Straps hold down the fuel tank of an unmanned helicopter. Each strap end is bolted through a hollow frame post, and tightening the bolt would squash the post. This part prevents that.

- The post is a welded aluminium box tube, 30 x 30 mm outside, with 2 mm walls.
- An M5 bolt crosses it square, through the middle of both walls. Its head is 8 mm across flats and bears on one outer face, without a washer.
- The strap lies flat on the opposite face, so nothing may stand proud there.
- Clamp force: 2 kN.
- The part must stay in place when the bolt is taken out, since the far side is hard to reach.
- Four posts per machine, so 96 pieces a year.

The clamp force needs a path from face to face that doesn't bend the 2 mm walls. A piece of 6061-T6 tube, 10 mm outside with a 2 mm wall and cut to the post's full 30 mm, gives it one. It passes through both walls and is welded in, so it can't drop out. The welds are dressed flush for the strap.

The 6 mm bore lets an M5 bolt through with 1 mm to spare, even after welding has pulled the post a little. The section is 50 mm², so 2 kN gives 40 MPa. The tightest spot is under the bolt head. A plain hexagon's corners are chamfered, so the flat that bears may be only 6.9 mm across, and a ring from 6 to 6.9 mm takes 2,000 / 9.1 = 220 MPa. Beside a weld this alloy holds about 110 MPa, so a plain head can sink into the sleeve at half the stated force. With no washer allowed, the bolt's designer is asked for an M5 flange bolt to DIN 6921, smooth under the flange. It has the same 8 mm hexagon, but bears on a ring from 6 to at least 9.8 mm, which takes 2,000 / 47.2 = 42 MPa. The flange can reach past the sleeve onto the weld, so the weld on the head's side is dressed flush too. Even then the bolt must not be tightened much beyond the stated force.

Two square saw cuts make the whole part.

CAD program (CadQuery, mm):

```python
"""Crush sleeve. Its M5 bolt needs a flange under the head."""

import cadquery as cq

BOX = 30
SLEEVE_D = 10  # welded through a box tube wherever a bolt crosses it, and dressed flush
WALL = 2

result = cq.Workplane("YZ").circle(SLEEVE_D / 2).circle(SLEEVE_D / 2 - WALL).extrude(BOX)
```
